A spraying drone's lift-out tank must lock itself as it is pressed down, and come free when one gloved finger moves the catch. The catch stands on a flat deck behind the tank. Its datum is the first of two screw holes for 3.5 mm tapping screws; the second is 52 mm further back, and two pegs, 4 mm across and 2.5 mm high, stand 14 and 38 mm back. The tank's rear face is 26 mm ahead of the datum. A lug on it, 28 mm wide and centred on the screw line, stands out 11 mm; its flat top is 80 mm above the deck, with a ramp beneath. The tank has 0.5 mm of play. A battery lid stands 10 mm to one side of the screw line; it runs back from 5 mm ahead of the datum, and its top is 35.5 mm above the deck. Thrown upward, the full tank pulls with 430 N. Damp and chemicals are normal. 20,000 a year.

A hook would be bent open by 430 N. I use an upright loop instead: the lug snaps into its window and pulls the loop in its own plane. Two legs of 9 × 2.4 mm carry 430/43 = 10 MPa.

The loop stands 2.5 mm off the tank, so the lug reaches 8.5 mm into it. The window's upper edge is 0.6 mm over the lug, and its sides clear it by 2 mm. To let go, the loop must bend back 9 mm with the play. Over legs 62.6 mm long that strains them by 1.5 × 2.4 × 9/62.6² = 0.8 percent, which glass-filled nylon stands for short moments. A tab leaning back 30 degrees leads the lug in and gives the finger a hold.

The foot is 17.4 mm wide, to pass the battery lid, and 15 mm high as an H section. The pegs set it square. The first screw takes 430 × 74.3/52 = 614 N.

The model, in FreeCAD:

```python
"""Tank latch. The lug pulls on the loop in its own plane, and so does not open it. One finger draws the tab back while the other hand lifts.
The origin is the drone's, moved sideways to the screw line: y points to the rear, z up, and the first screw hole meets the deck at (0, 74, 624.5)."""

import math
import FreeCAD as App
import Part
from FreeCAD import Vector

DRAFT = 1.0
PIN_DRAFT = 0.55
RIM = 621.5
COVER_T = 3
DECK = RIM + COVER_T
TANK_Y, TANK_BAY = -40, (256, 180)
LATCH_X = 101
COVER_POSTS = [(s * (LATCH_X + 9), y) for s in (-1, 1) for y in (74, 126)]  # screws that hold the deck down beside the battery; the first two hold this latch too
LOOP_SCREWS = COVER_POSTS[:2]
LOOP_X = LOOP_SCREWS[0][0]
LOOP_Y = TANK_Y + TANK_BAY[1] / 2 + 0.5
LOOP_W = 50
LOOP_T = 2.4
LUG_TOP = DECK + 80
LUG_W = 28
LOOP_SILL, LOOP_BAR, LOOP_BEND, LOOP_WINDOW = DECK + 18, LUG_TOP + 0.6, LUG_TOP + 10, LUG_W + 4
LOOP_TAB, LOOP_LEAN = 22, 30  # the tab leads the lug in, and leaves room for a finger
LOOP_FOOT, LOOP_CHEEK, LOOP_WEB, LOOP_HEEL = (17.4, 15), 3.4, (6.2, 9.6), LOOP_SCREWS[1][1] + 8  # an H section, as it leaves the loop
LOOP_PEGS, LOOP_PEG = [(LOOP_X, y) for y in (88, 112)], (4, 2.5)  # on the deck: they set the latch square to the tank


def slope(degrees):
    return math.tan(math.radians(degrees))


def level(z):
    """The plane of x and y at that z."""
    return lambda u, v: Vector(u, v, z)


def upright(y):
    """The plane of x and z at that y."""
    return lambda u, v: Vector(u, y, v)


def sideways(x):
    """The plane of y and z at that x."""
    return lambda u, v: Vector(x, u, v)


def shape(points, plane):
    """A closed wire through (u, v) or (u, v, corner radius)."""
    corners = []
    for a, b, c in zip(points[-1:] + points[:-1], points, points[1:] + points[:1]):
        corner = plane(b[0], b[1])
        radius = abs(b[2]) if len(b) > 2 else 0
        back = (plane(a[0], a[1]) - corner).normalize()
        ahead = (plane(c[0], c[1]) - corner).normalize()
        angle = back.getAngle(ahead) / 2
        reach = radius / math.tan(angle)
        middle = corner + (back + ahead).normalize() * (radius / math.sin(angle) - radius)
        corners.append((corner + back * reach, middle, corner + ahead * reach))
    edges = []
    for (start, middle, end), following in zip(corners, corners[1:] + corners[:1]):
        if (end - start).Length > 1e-6:
            edges.append(Part.Arc(start, middle, end).toShape())
        edges.append(Part.LineSegment(end, following[0]).toShape())
    return Part.Wire(edges)


def inset(points, by):
    """An anticlockwise outline moved inward. A hollow corner has a negative radius."""
    moved = []
    for a, b, c in zip(points[-1:] + points[:-1], points, points[1:] + points[:1]):
        n, m = (Vector(p[1] - q[1], q[0] - p[0], 0).normalize() for p, q in ((a, b), (b, c)))
        shift = (n + m) * (by / (1 + n.dot(m)))
        radius = b[2] if len(b) > 2 else 0
        moved.append((b[0] + shift.x, b[1] + shift.y, max(radius - by, 0.4) if radius > 0 else radius and min(radius - by, -0.4)))
    return moved


def both_sides(half):
    """An outline from its right half, listed upward."""
    return half + [(-p[0], *p[1:]) for p in reversed(half)]


def oblong(w, h, radius=0, at=(0, 0)):
    return [(at[0] + i * w / 2, at[1] + j * h / 2, radius) for i, j in ((1, -1), (1, 1), (-1, 1), (-1, -1))]


def drafted(points, start, end, draft=DRAFT, plane=level):
    """A prism that has this outline at start and narrows toward end."""
    ends = [shape(points, plane(start)), shape(inset(points, abs(end - start) * slope(draft)), plane(end))]
    return Part.makeLoft(ends, True, True)


def rounded(solid, radius):
    """With the edges of its highest face rounded."""
    highest = max(e.CenterOfMass.z for e in solid.Edges)
    return solid.makeFillet(radius, [e for e in solid.Edges if highest - e.CenterOfMass.z < 0.001])


def post(d, start, end, draft, y):
    """A round upright post at that y, d across at start, narrowing toward end."""
    height = abs(end - start)
    return Part.makeCone(d / 2, d / 2 - height * slope(draft), height, Vector(0, y, start), Vector(0, 0, 1 if end > start else -1))


def loop_side(back=0.0):
    """The latch's side view, upward along its front or that far behind it: y, z, corner radius."""
    sin, cos = math.sin(math.radians(LOOP_LEAN)), math.cos(math.radians(LOOP_LEAN))
    return [(LOOP_Y + back, DECK - 30), (LOOP_Y + back, LOOP_BEND - back * slope(LOOP_LEAN / 2), 8 - back),
            (LOOP_Y + LOOP_TAB * sin + back * cos, LOOP_BEND + LOOP_TAB * cos - back * sin, back / 2)]


def loop_window():
    return drafted(oblong(LOOP_WINDOW, LOOP_BAR - LOOP_SILL, 2, (0, (LOOP_BAR + LOOP_SILL) / 2)), LOOP_Y, LOOP_Y + LOOP_T, DRAFT, upright)


def loop_hollow():
    """Under the foot's web, round a boss for each screw and peg."""
    length, web = LOOP_HEEL - LOOP_Y - 2 * LOOP_T, DECK + LOOP_WEB[0]
    hollow = rounded(drafted(oblong(LOOP_FOOT[0] - 2 * LOOP_CHEEK, length, 1.6, (0, (LOOP_Y + LOOP_HEEL) / 2)), DECK, web), LOOP_T / 2)
    return hollow.cut([post(7.4, web, DECK, DRAFT, y) for _, y in LOOP_SCREWS + LOOP_PEGS])


def loop_holes():
    return ([post(4, DECK, DECK + LOOP_WEB[1], PIN_DRAFT, y) for _, y in LOOP_SCREWS]
            + [post(LOOP_PEG[0] + 0.3, DECK, DECK + LOOP_WEB[0], PIN_DRAFT, y) for _, y in LOOP_PEGS])


half, top, tip = LOOP_FOOT[0] / 2, DECK + LOOP_FOOT[1], loop_side()[-1][1]
channel = both_sides([(half, DECK - 5), (half, top, 1.2), (half - LOOP_CHEEK, top, 1.2), (half - LOOP_CHEEK, DECK + LOOP_WEB[1], -1.4)])
front = both_sides([(LOOP_W / 2, DECK - 10), (LOOP_W / 2, LOOP_BEND, 12), (LUG_W / 2, tip + 1, 5)])

latch = Part.Face(shape(loop_side(LOOP_T) + loop_side()[::-1], sideways(-LOOP_W))).extrude(Vector(2 * LOOP_W, 0, 0))
latch = latch.common(drafted(front, LOOP_Y, LOOP_Y + LOOP_TAB, DRAFT, upright))
latch = latch.fuse(drafted(channel, LOOP_Y, LOOP_HEEL, PIN_DRAFT, upright)).removeSplitter()

# where the foot meets the back of the loop
joint = [e for e in latch.Edges
         if abs(e.CenterOfMass.y - LOOP_Y - LOOP_T) < 0.01
         and abs(e.CenterOfMass.x) < half + 1
         and DECK - 6 < e.CenterOfMass.z < top + 1]
latch = latch.makeFillet(LOOP_T / 2, joint)

latch = latch.cut(Part.makeBox(2 * LOOP_W, 120, 40, Vector(-LOOP_W, LOOP_Y - 10, DECK - 40)))
latch = latch.cut([loop_window(), loop_hollow(), *loop_holes()]).removeSplitter()

result = latch
Part.show(result)
```
